- Holds a small tilting camera and its servo inside a dry underwater hull.
- Datum: rear face of the hull's front cap, on the axis; x sideways, y aft.
- Cap: recess 92 mm across behind the face, 70 mm bore ahead of it, four M3 threads on a 79 mm circle at 45°.
- Tilt axis: along x at y = −17. The cradle with its gear is 42 mm wide, turns ±90° on 4 mm pins in bushes 5.5 mm outside with 0.75 mm flanges, and sweeps 16.3 mm behind the axis.
- Two equal gears, 32 mm outside, run with centres 30 mm apart, the cradle's at x 16 to 21 and the servo's at x 16.5 to 21.5.
- Servo: body 22.8 × 12.2 mm, 0.18 N m at stall, ear screws 27.8 mm apart; its ears bear 11.1 mm from the gear.
- 30 needed a year.

Bearings and servo must keep a 30 mm gear distance, so one piece holds both. Its arms reach forward, its ring lies across and its servo plate points aft. Powder printing in PA12 makes that in one go without a mould, which suits 30 a year.

The ring is 91.2 mm across and 5 mm thick and drops into the cap's recess. Two arms, 14 × 5 mm, reach through the bore. They stand 44 mm apart, which leaves 0.25 mm a side between the cradle and the bush flanges. At stall the gears push with 0.18 / 0.015 = 12 N. Over 17 mm that bends an arm by about 1 MPa.

The servo stands behind the camera, in a 4 mm plate that begins 17 mm from the tilt axis and clears the cradle's sweep by 0.7 mm. Bosses 7.5 mm deep give its screws their grip. A round relief, 3.6 mm deep in one arm, gives room to press the servo's gear on.

The servo's ears bear at x 5.4, which sets its gear at x 16.5 to 21.5, 0.5 mm farther out than the cradle's. Level with that one, its inner face would be flush with the cradle's cheek at x 16, and its teeth reach to 14 mm from the tilt axis, inside the 16.3 mm that the cheek's rear corners sweep. With its 0.25 mm of side play the cradle could then catch the gear from about 18° of tilt. The 0.5 mm leaves, at worst, a gap of 0.25 mm and 4.25 mm of the teeth's width in mesh.

CAD program (CadQuery, mm):

```python
"""Camera bracket."""

import cadquery as cq

CLEAR = {2: 2.4, 2.5: 2.9, 3: 3.4, 4: 4.5, 5: 5.5, 6: 6.6}
SPIGOT_BORE = 92
FRONT_CAP_T = 17
CAP_BORE = 70
TILT_Y = -FRONT_CAP_T
GEAR_MODULE = 1
GEAR_TEETH = 30
FORK_X, FORK_T, BRACKET_T, BRACKET_PCD = 22, 5, 5, 79
SERVO_X, SERVO_Y, SERVO_EARS = 5.4, TILT_Y + GEAR_MODULE * GEAR_TEETH, (-19.2, 8.6)  # the ears' seat holds the servo's gear 0.5 off the cradle's cheek
SIDES = (1, -1)


def block(x0, x1, y0, y1, z0, z1):
    return (
        cq.Workplane("XY")
        .box(abs(x1 - x0), abs(y1 - y0), abs(z1 - z0))
        .translate(((x0 + x1) / 2, (y0 + y1) / 2, (z0 + z1) / 2))
    )


ring = cq.Workplane("XZ", origin=(0, BRACKET_T, 0))
bracket = ring.circle(SPIGOT_BORE / 2 - 0.4).circle(CAP_BORE / 2 - 1).extrude(BRACKET_T)

for side in SIDES:
    fork = (
        block(side * FORK_X, side * (FORK_X + FORK_T), TILT_Y - 7, BRACKET_T, -7, 7)
        .edges("|X and <Y")
        .fillet(6.9)
    )
    bracket = (
        bracket.union(fork)
        .union(block(side * FORK_X, side * 38, 0, BRACKET_T, -7, 7))
        .union(block(side * FORK_X, side * 31, -8, 0, -7, 7))
    )

# room to press the servo's gear on
bracket = bracket.cut(
    cq.Workplane("YZ", origin=(FORK_X, SERVO_Y, 0))
    .circle(GEAR_MODULE * (GEAR_TEETH + 3) / 2)
    .extrude(3.6)
)

bracket = bracket.union(block(SERVO_X - 4, SERVO_X, 0, SERVO_Y + 12, -38, 38))
bracket = bracket.cut(block(SERVO_X - 4, SERVO_X, SERVO_Y - 6.4, SERVO_Y + 6.4, -6.4, 17))
for z0, z1 in ((17, 22.5), (-12, -6.4)):
    bracket = bracket.union(block(SERVO_X - 7.5, SERVO_X, SERVO_Y - 3, SERVO_Y + 3, z0, z1))

bracket = bracket.cut(
    cq.Workplane("YZ", origin=(SERVO_X, SERVO_Y, 0))
    .pushPoints([(0, -x) for x in SERVO_EARS])
    .circle(1.7 / 2)
    .extrude(-7.5)
)
bracket = bracket.cut(
    cq.Workplane("YZ", origin=(-FORK_X - FORK_T, TILT_Y, 0))
    .circle(5.5 / 2)
    .extrude(2 * (FORK_X + FORK_T))
)
bracket = bracket.cut(
    ring.polarArray(BRACKET_PCD / 2, 45, 360, 4)
    .circle(CLEAR[3] / 2)
    .extrude(BRACKET_T, combine=False)
)

result = bracket
```
